Design the body that hangs a robot arm's swing servo under a platform and houses its circuit board. Origin: the swing axis at the arm's mid-height; x to the rear, z up. The platform's seat is at z = 30, with M4 screws at (28, ±26) and (45, ±38). The servo is 40.2 mm wide, ends at x = 48.1 and has flanges at z = ±17, each with M2.5 threads at (30, ±17.3) and (45.3, ±11). Above and below, a panel 28 mm wide, from x = 19 to 41, stands out to z = ±20.5. The board, 34 × 76 mm, has M3 holes at (58.5, ±33) and (84, 23). Two 6 mm cords leave through bushings for 11.1 mm holes with 10 mm flats, in a wall of 0.8 to 2.4 mm. The arm's upper strip, 35 mm wide at z = 23 to 29, must be stopped at 70° each way. Loads: 4.7 N m tipping, 6.0 N m swing torque. Keep within y = ±50. Two a year.

Servo seat, board room and arm stops all need fixed places from one axis, so they are one ABS print, at 70 % infill because it carries the arm.

The upper flange alone is a poor hold: its screw rows are 15.3 mm apart, and 4.7 N m over that is 307 N. So a cradle reaches round the servo's tail to the lower flange with two more screws. Over the 34 mm between flanges the same moment is 138 N. The seat has 0.3 mm of play at the sides, tail and lower flange, so the holder slides on from behind. The upper screws seat on 5.5 mm of plastic, the lower two on 5.2 mm.

Behind the servo is a room with 2 mm walls, which suit the bushings. The board hangs from three 4 mm bosses under its roof, and four corner bosses take a cover from below.

Two lugs, 7 mm deep, meet the strip's edge 28 to 36 mm from the axis at 70°. Brass inserts take the M4 and M3 screws, as threads in printed ABS wear out.

The model, in build123d:

```python
"""Servo holder. z is the height above the arm's centre line. The room at the back holds the bus board."""

import math
from build123d import *

SHEET = 6  # black ABS sheet of the structure
PLAY = 0.3  # round tabs, spigots and servo cases
LEAD_IN = 0.5
CLEAR = {2: 2.2, 2.5: 2.8, 3: 3.4, 4: 4.5, 5: 5.5}  # clearance holes
HEAD_BORE = {2.5: 6.8, 3: 6.4, 4: 8.4}  # counterbores; the M2.5 takes a washer
INSERT_HOLE = {3: 4, 4: 5}  # brass heat-set inserts
LARGE = dict(width=40.2, length=61.1, nose=13, flange=17, panel=20.5, face=23, horn=28, circle=22, screw=2.5, boss=10,
             holes=[(30, -17.3), (30, 17.3), (45.3, -11), (45.3, 11)], panel_x=(19, 41), panel_w=28, socket_x=33)
STRIP_W = 35
STRIP_H = LARGE["face"]  # inner faces
PLATFORM_X = -4
PLATFORM_Y = 50
FLOOR_H = 36
BOLT_AT = 49
BOLTS_X = (PLATFORM_X - BOLT_AT, PLATFORM_X + BOLT_AT)
CORNER_HOLE = 12
HOLDER_X, HOLDER_NOSE_X, HOLDER_NOSE_Y = (34, 102), 22, 32
HOLDER_LOW_H, HOLDER_TOP_H, HOLDER_WALL = 10, FLOOR_H - SHEET, 2
HOLDER_ROOM_X, HOLDER_SCREW_SEAT, COVER_BOSS, BOARD_BOSS_D = 53, 5.5, 10, 8
CRADLE_Y, CRADLE_TOP_X, CRADLE_LIP_X = 25, 26, 41.5  # the holder reaches round the servo's tail to its lower flange
CRADLE_LOW_H, TAIL_HOLES = -LARGE["flange"] - HOLDER_SCREW_SEAT, LARGE["holes"][2:]
PAN_STOP, PAN_STOP_FACE, PAN_STOP_ROOT = 70, (28, 36), (37, 21, 47)  # face: along the strip; root: x, inner and outer y
HOLDER_HOLE_DEEP, COVER_HOLE_DEEP, BOARD_HOLE_DEEP = 10, 7, 5
NOSE_SCREWS = [(28, -26), (28, 26)]
REAR_FLOOR_SCREWS = [(BOLTS_X[1], s * (PLATFORM_Y - CORNER_HOLE)) for s in (-1, 1)]
COVER_SCREWS = [(x, y) for y in (-45, 45) for x in (56, 97)]
BOARD_AT = (71, 0)
BOARD_BOSS = 4
BOARD_HOLES = [(-12.5, -33), (-12.5, 33), (13, -23)]
BOARD_H = HOLDER_TOP_H - HOLDER_WALL - BOARD_BOSS
TETHER_Y, STOP_CORD_Y, HOLDER_MID_H = 31, 15, 20
STRAIN_RELIEF_BUSH_HOLE = 11.1  # panel hole, diameter
STRAIN_RELIEF_BUSH_FLATS = 10  # panel hole, across its two flats
LOW = (Align.CENTER, Align.CENTER, Align.MIN)


def polar(start, angle, along, across=0):
    a = math.radians(angle)
    return (start[0] + along * math.cos(a) - across * math.sin(a), start[1] + along * math.sin(a) + across * math.cos(a))


def rectangle(x0, x1, y0, y1):
    with BuildSketch(mode=Mode.PRIVATE) as shape:
        with Locations(((x0 + x1) / 2, (y0 + y1) / 2)):
            Rectangle(abs(x1 - x0), abs(y1 - y0))
    return shape.sketch


def block(x0, x1, y0, y1, z0, z1):
    return Solid.make_box(abs(x1 - x0), abs(y1 - y0), abs(z1 - z0), Plane((min(x0, x1), min(y0, y1), min(z0, z1))))


def holder_outline(back):
    with BuildSketch(mode=Mode.PRIVATE) as outline:
        add(rectangle(HOLDER_X[0], back, -PLATFORM_Y, PLATFORM_Y))
        add(rectangle(HOLDER_NOSE_X, back, -HOLDER_NOSE_Y, HOLDER_NOSE_Y))
        fillet(outline.vertices(), 3)
    return outline.sketch


ceiling, wall_x = HOLDER_TOP_H - HOLDER_WALL, HOLDER_X[1]
with BuildPart() as holder:
    with BuildSketch(Plane.XY.offset(HOLDER_LOW_H)):
        add(holder_outline(wall_x))
    extrude(amount=HOLDER_TOP_H - HOLDER_LOW_H)
    with BuildSketch(Plane.XZ):  # cradle
        Polygon((CRADLE_TOP_X, HOLDER_LOW_H), (CRADLE_LIP_X, -LARGE["flange"]), (CRADLE_LIP_X, CRADLE_LOW_H), (HOLDER_ROOM_X, CRADLE_LOW_H), (HOLDER_ROOM_X, HOLDER_LOW_H), align=None)
    extrude(amount=CRADLE_Y, both=True)
    with BuildSketch(Plane.XY.offset(STRIP_H)):  # pan stops
        x, inner, outer = PAN_STOP_ROOT
        Polygon((x, inner), (x, outer), *[polar((0, 0), 180 - PAN_STOP, along, -STRIP_W / 2) for along in PAN_STOP_FACE[::-1]], align=None)
        mirror(about=Plane.XZ)
    extrude(amount=HOLDER_TOP_H - STRIP_H)
    half = LARGE["width"] / 2 + PLAY
    add(block(0, LARGE["length"] - LARGE["nose"] + PLAY, -half, half, -LARGE["flange"] - PLAY, LARGE["flange"]), mode=Mode.SUBTRACT)  # seat of the servo
    with Locations(*[(x, y, CRADLE_LOW_H) for x, y in TAIL_HOLES]):
        Cylinder(CLEAR[2.5] / 2, HOLDER_SCREW_SEAT, align=LOW, mode=Mode.SUBTRACT)
    half = LARGE["panel_w"] / 2 + PLAY
    add(block(0, LARGE["panel_x"][1] + PLAY, -half, half, 0, LARGE["panel"] + LEAD_IN), mode=Mode.SUBTRACT)
    with BuildSketch(Plane.XY.offset(HOLDER_LOW_H)):
        add(rectangle(HOLDER_ROOM_X, wall_x - HOLDER_WALL, HOLDER_WALL - PLATFORM_Y, PLATFORM_Y - HOLDER_WALL))
        with Locations(*COVER_SCREWS):
            RectangleRounded(COVER_BOSS, COVER_BOSS, 3, mode=Mode.SUBTRACT)
    extrude(amount=ceiling - HOLDER_LOW_H, mode=Mode.SUBTRACT)
    with Locations(*[(BOARD_AT[0] + x, BOARD_AT[1] - y, BOARD_H) for x, y in BOARD_HOLES]):
        Cylinder(BOARD_BOSS_D / 2, BOARD_BOSS, align=LOW)
        Cylinder(INSERT_HOLE[3] / 2, BOARD_HOLE_DEEP, align=LOW, mode=Mode.SUBTRACT)
    with Locations(*[(x, y, HOLDER_LOW_H) for x, y in COVER_SCREWS]):
        Cylinder(INSERT_HOLE[3] / 2, COVER_HOLE_DEEP, align=LOW, mode=Mode.SUBTRACT)
    with Locations(*[(x, y, HOLDER_TOP_H) for x, y in NOSE_SCREWS + REAR_FLOOR_SCREWS]):
        Hole(INSERT_HOLE[4] / 2, HOLDER_HOLE_DEEP)
    with Locations(*[(x, y, HOLDER_TOP_H) for x, y in LARGE["holes"]]):
        CounterBoreHole(CLEAR[2.5] / 2, HEAD_BORE[2.5] / 2, HOLDER_TOP_H - LARGE["flange"] - HOLDER_SCREW_SEAT, HOLDER_TOP_H - LARGE["flange"])
    with BuildSketch(Plane.YZ.offset(wall_x)):
        with Locations((TETHER_Y, HOLDER_MID_H), (STOP_CORD_Y, HOLDER_MID_H)):
            Circle(STRAIN_RELIEF_BUSH_HOLE / 2)
        add(rectangle(-PLATFORM_Y, PLATFORM_Y, HOLDER_MID_H - STRAIN_RELIEF_BUSH_FLATS / 2, HOLDER_MID_H + STRAIN_RELIEF_BUSH_FLATS / 2), mode=Mode.INTERSECT)
    extrude(amount=-HOLDER_WALL, mode=Mode.SUBTRACT)

result = holder.part
```
